This part forms the upper sides and roof frame of a small rover's body, and ties its nose to its tail. Two a year. Datum: centre of the body on the wheel-suspension axis; x sideways, y aft, z up, in mm.

- Outer section (x, z), both sides: (122, 16), (75.5, 131), (63.4, 138), then flat across.
- Front edge (y, z): (-74, 16), (-112, 95), then upright. Rear edge: (142, 16), (213, 54), (209, 95), (224, 129), then upright.
- Fixing points on the flanks (y, z): lower tub (-40, 24), (34, 24), (114, 24); nose (-106, 105), (-85, 52); tail (206, 110), (201, 56).
- On the roof (x, y): nose (±54, -106); tail (±54, 218); removable decks (±54, -44), (±54, 44), (±54, 130); camera bridge (±36, ±16).
- A rear camera housing 38 wide rises through the roof's rear edge.
- A 0.5 thick side panel is glued on the outside of each flank, from z = 16 to 95, out to the front and rear edges.
- Two side-camera plugs, 8 x 5, pass through near y = 0.
- Hands must reach the electronics. Sun and blown sand; light.

All the faces are flat and run parallel to y, so one folded sheet makes them without a mould. I use 1 mm 5052, which folds at a 1 mm inside radius, with bends of 30 and 38 degrees on each side.

A closed skin would be heavy and would shut the electronics in. I cut two windows in each flank and two in the roof, with 6 mm corner radii, and leave a frame along the fixing lines. The glued side panels close the flank windows against sand, so hands go in through the roof, under the decks. The roof windows are 94 mm wide, so their edges stay 7 mm inside the screw line at x = 54.

The decks and the camera bridge come off from above, so their ten points get 4.2 mm holes for self-clinching nuts; 1 mm sheet is too thin to tap. The other holes are 3.2 mm for M2.5, because folded sheet and its neighbours never line up exactly. A 40 mm notch clears the camera housing, and a 12 x 6 mm slot in each shoulder passes a plug and then takes a split grommet round its cable.

The part in CadQuery (millimetres):

```python
"""Upper shell."""

from math import cos, radians, sin, tan
import cadquery as cq

SIDES = (1, -1)  # left, right
SHEET_CLEAR = 3.2  # M2.5, where bent sheets and prints must line up
CLINCH_HOLE = 4.2  # self-clinching nuts and standoffs, M2.5
SHEET, BEND_R = 1, 1
CHINE_Z = 16
BAND_Z = 95
SHOULDER_Z = 131
DECK_Z = 138
CHINE_X = 122
FLANK_LEAN = 22
SHOULDER_FALL = 30
TUB_Y, SHELL_Y = (-74, 142), (-112, 224)
FLANK_REAR = ((213, 54), (209, BAND_Z))
LIP_W = 12
CHINE_SCREWS = ((-40, 24), (34, 24), (114, 24))
HOOD_FLANK_SCREWS, TAIL_FLANK_SCREWS = ((-106, 105), (-85, 52)), ((206, 110), (201, 56))
DECK_SCREW_X = 54
DECK_SCREW_Y = (-106, -44, 44, 130, 218)
BRIDGE_SCREW = (36, 16)
REAR_POD_HALF = 19
GROMMET_SLOT = (12, 6)


def flank_x(z):
    return CHINE_X - (z - CHINE_Z) * tan(radians(FLANK_LEAN))


SHOULDER_X = flank_x(SHOULDER_Z)
DECK_X = SHOULDER_X - (DECK_Z - SHOULDER_Z) / tan(radians(SHOULDER_FALL))
BRIDGE_HOLES = [(a * BRIDGE_SCREW[0], b * BRIDGE_SCREW[1]) for a in SIDES for b in SIDES]


def paired(places):
    return [(s * x, y) for x, y in places for s in SIDES]


def inner_corner(corner, angle, facing):
    """The inside corner of a bend, from its outside corner. facing: direction of the bisector, from +x."""
    reach = SHEET / cos(radians(angle) / 2)
    return (corner[0] - reach * cos(radians(facing)), corner[1] - reach * sin(radians(facing)))


FLANK_BEND = 90 - FLANK_LEAN - SHOULDER_FALL
OUTER = [(DECK_X, DECK_Z), (SHOULDER_X, SHOULDER_Z)]
INNER = [
    inner_corner(OUTER[0], SHOULDER_FALL, 90 - SHOULDER_FALL / 2),
    inner_corner(OUTER[1], FLANK_BEND, FLANK_LEAN + FLANK_BEND / 2),
]

LOWER_FLANK = [(SHELL_Y[0], BAND_Z), (TUB_Y[0], CHINE_Z), (TUB_Y[1], CHINE_Z), *FLANK_REAR]
FLANK_WINDOWS = ([(-88, 83), (-64, 34), (28, 34), (28, 83)], [(42, 83), (42, 34), (146, 34), (190, 58), (190, 83)])
DECK_WINDOWS = ((-98, -38), (38, SHELL_Y[1] - LIP_W))
DECK_WINDOWS = (DECK_WINDOWS[0], (38, TUB_Y[1] - LIP_W)) if False else DECK_WINDOWS


def on_flank(places):
    """Places given as (y, z), measured along the leaning flank."""
    return [(y, (z - CHINE_Z) / cos(radians(FLANK_LEAN))) for y, z in places]


lean, fall = radians(FLANK_LEAN), radians(SHOULDER_FALL)
flank = cq.Workplane(cq.Plane((CHINE_X, 0, CHINE_Z), (0, 1, 0), (cos(lean), 0, sin(lean))))
shoulder = cq.Workplane(
    cq.Plane(((DECK_X + SHOULDER_X) / 2, 0, (DECK_Z + SHOULDER_Z) / 2), (0, 1, 0), (sin(fall), 0, cos(fall)))
)
deck = cq.Workplane("XY", origin=(0, 0, DECK_Z))

# one half: deck, shoulder and flank in section
half = (
    cq.Workplane("XZ", origin=(0, SHELL_Y[1], 0))
    .polyline([
        (0, DECK_Z),
        *OUTER,
        (CHINE_X, CHINE_Z),
        (CHINE_X - SHEET * cos(lean), CHINE_Z - SHEET * sin(lean)),
        *reversed(INNER),
        (0, DECK_Z - SHEET),
    ])
    .close()
    .extrude(SHELL_Y[1] - SHELL_Y[0])
)
for radius, corners in ((BEND_R + SHEET, OUTER), (BEND_R, INNER)):
    for x, z in corners:
        bend = cq.selectors.NearestToPointSelector((x, sum(SHELL_Y) / 2, z))
        half = half.edges(bend).fillet(radius)

# flank outline, windows and screws
edge = [(SHELL_Y[0], 200), *LOWER_FLANK, (SHELL_Y[1], SHOULDER_Z - 2), (SHELL_Y[1], 200)]
half = half.intersect(flank.polyline(on_flank(edge)).close().extrude(200, both=True))
for corners in FLANK_WINDOWS:
    window = cq.Sketch().polygon(on_flank([*corners, corners[0]])).vertices().fillet(6)
    half = half.cut(flank.placeSketch(window).extrude(2 * SHEET, both=True))
half = half.cut(
    flank.pushPoints(on_flank([*CHINE_SCREWS, *HOOD_FLANK_SCREWS, *TAIL_FLANK_SCREWS]))
    .circle(SHEET_CLEAR / 2)
    .extrude(2 * SHEET, both=True)
)

# the side cameras' plugs pass here
half = half.cut(shoulder.slot2D(*GROMMET_SLOT).extrude(2 * SHEET, both=True))

shell = half.mirror("YZ", union=True)

# deck windows, rear notch and screws
for y0, y1 in DECK_WINDOWS:
    shell = shell.cut(
        deck.center(0, (y0 + y1) / 2)
        .rect(2 * DECK_SCREW_X - 14, y1 - y0)
        .extrude(-2 * SHEET)
        .edges("|Z")
        .fillet(6)
    )
shell = (
    shell.cut(deck.center(0, SHELL_Y[1]).rect(2 * REAR_POD_HALF + 2, 40).extrude(-2 * SHEET))
    .cut(
        deck.pushPoints(paired([(DECK_SCREW_X, DECK_SCREW_Y[k]) for k in (0, -1)]))
        .circle(SHEET_CLEAR / 2)
        .extrude(-2 * SHEET)
    )
    .cut(
        deck.pushPoints([*paired([(DECK_SCREW_X, y) for y in DECK_SCREW_Y[1:-1]]), *BRIDGE_HOLES])
        .circle(CLINCH_HOLE / 2)
        .extrude(-2 * SHEET)
    )
)

result = shell
```
